A wooden turntable box has a lid that must come off for service and go back many times. Your piece gives the lid's screws something to bite in. One sits inside the front panel and one inside the back panel, so 10 a year.

Datum: the middle of the lid's underside, along one panel. The lid is 9 mm thick. Its two wood screws, 3 x 25 mm, come down 55 mm to either side of the middle, on a line 10 mm from the panel's inner face. Your piece must be flush with the lid's underside and stay fixed to the panel.

The side walls stand 162 mm apart. A metal plate inside begins 34 mm from the panel. If somebody lifts the turntable by its top, the rest of the box, about 6 N, hangs from the four screws.

The screws reach 25 − 9 = 16 mm below the lid, so I take a planed pine strip 20 mm square. It holds the whole thread with 4 mm to spare. Pine grips a wood screw better over repeated use than the edge of a fibre board would.

With the strip 20 mm wide, the screw line 10 mm from the panel runs down its middle. That leaves 14 mm to the metal plate. The 6 N puts only 1.5 N on each screw.

It is sawn to 160 mm, which leaves 1 mm at each end between the side walls and gives a long face to glue to the panel. Two 2 mm pilot holes, 110 mm apart, go right through. They guide the screws and keep the strip from splitting.

CAD program (CadQuery, mm):

```python
"""Cleat."""

import cadquery as cq

BOX_WIDE = 180
BOX_DEEP = 160
PANEL = 9
CLEAT, CLEAT_LONG = 20, BOX_WIDE - 2 * PANEL - 2
LID_SCREW_PILOT = 2
LID_SCREW_GRID = (110, BOX_DEEP - 2 * PANEL - CLEAT)

cleat = (
    cq.Workplane("XY")
    .rect(CLEAT_LONG, CLEAT)
    .extrude(-CLEAT)
    .faces(">Z")
    .workplane()
    .rarray(LID_SCREW_GRID[0], LID_SCREW_GRID[1], 2, 1)
    .hole(LID_SCREW_PILOT)
)

result = cleat
```
